Inductive switches on a printer's mast must sense the lift carriage as it passes, through a target that stands on a 28 mm wide block moving with it. From the middle of the block's front top edge, the switches' noses pass 16 mm to the right and lie between 26 and 44 mm back; they want a 2 mm gap. From 20 mm back the block's right 16 mm are cut away, to stay out of the switches' range, and the carriage's plate rises flush with its left side. The block has two M4 threads 8 mm to the left, 21 and 32 mm back, a tensioning screw's washer reaches 13 mm back, and a guide block stands 41.7 mm back. With the carriage at its lowest, the home switch's centre is 35 mm above the block, and it must stay covered until the carriage has risen 35 mm; 200 a year.

Inductive switches see steel at their full range, so the flag is DC01, 2 mm thick, laser-cut and bent once, then zinc-plated.

The foot lies on the block, ends 0.5 mm short of the carriage's plate and reaches out over the cut-away corner, and the upright leg's outer face stands 14 mm to the right of the middle, 2 mm from the switches' noses. It is 25 mm wide, from 15 to 40 mm back. That clears the tensioning screw's washer by 2 mm and the guide block by 1.7 mm, and covers most of each switch.

The leg is 60 mm high. At the bottom of the stroke its top is 25 mm above the home switch's centre, so the switch is surely covered there. As the carriage rises, the block's top reaches the switch after 35 mm, and the flag lets go.

Two 5 mm holes over the M4 threads give a little play for setting the gap. The upper corners are rounded to 3 mm.

CAD program (build123d, mm):

```python
"""Lift flag. It stands on the belt clamp, and covers the home switch for the lowest 35 mm, which are run at a crawl."""

from build123d import *

FLAG_T = 2
CLAMP_W = 28
LIFT_FLAG_Y, LIFT_FLAG_H, LIFT_FLAG_SCREWS = (15, 40), 60, [(-8, 21), (-8, 32)]


def folded(points, t, r=None):
    """The section of a sheet that is folded along points; the metal lies to their left."""
    r = r or t
    path = [Vector(p) for p in points]
    ways = [(b - a).normalized() for a, b in zip(path, path[1:])]
    lefts = [Vector(-w.Y, w.X) for w in ways]
    mitres = [lefts[0], *((a + b) / (1 + a.dot(b)) for a, b in zip(lefts, lefts[1:])), lefts[-1]]
    other = [p + m * t for p, m in zip(path, mitres)]
    with BuildSketch() as section:
        Polygon(*path, *other[::-1], align=None)
        for k in range(1, len(path) - 1):
            radii = (r + t, r) if ways[k - 1].cross(ways[k]).Z > 0 else (r, r + t)
            for corner, radius in zip((path[k], other[k]), radii):
                fillet(section.vertices().sort_by_distance(corner)[0], radius)
    return section.sketch


with BuildPart() as flag:
    with BuildSketch(Plane.XZ.offset(-LIFT_FLAG_Y[1])):
        add(folded([(0.5 - CLAMP_W / 2, 0), (CLAMP_W / 2, 0), (CLAMP_W / 2, LIFT_FLAG_H)], FLAG_T))
    extrude(amount=LIFT_FLAG_Y[1] - LIFT_FLAG_Y[0])
    fillet(flag.edges().filter_by(Axis.X).group_by(Axis.Z)[-1], 3)
    with Locations(*LIFT_FLAG_SCREWS):
        Hole(5 / 2)

result = flag.part
```
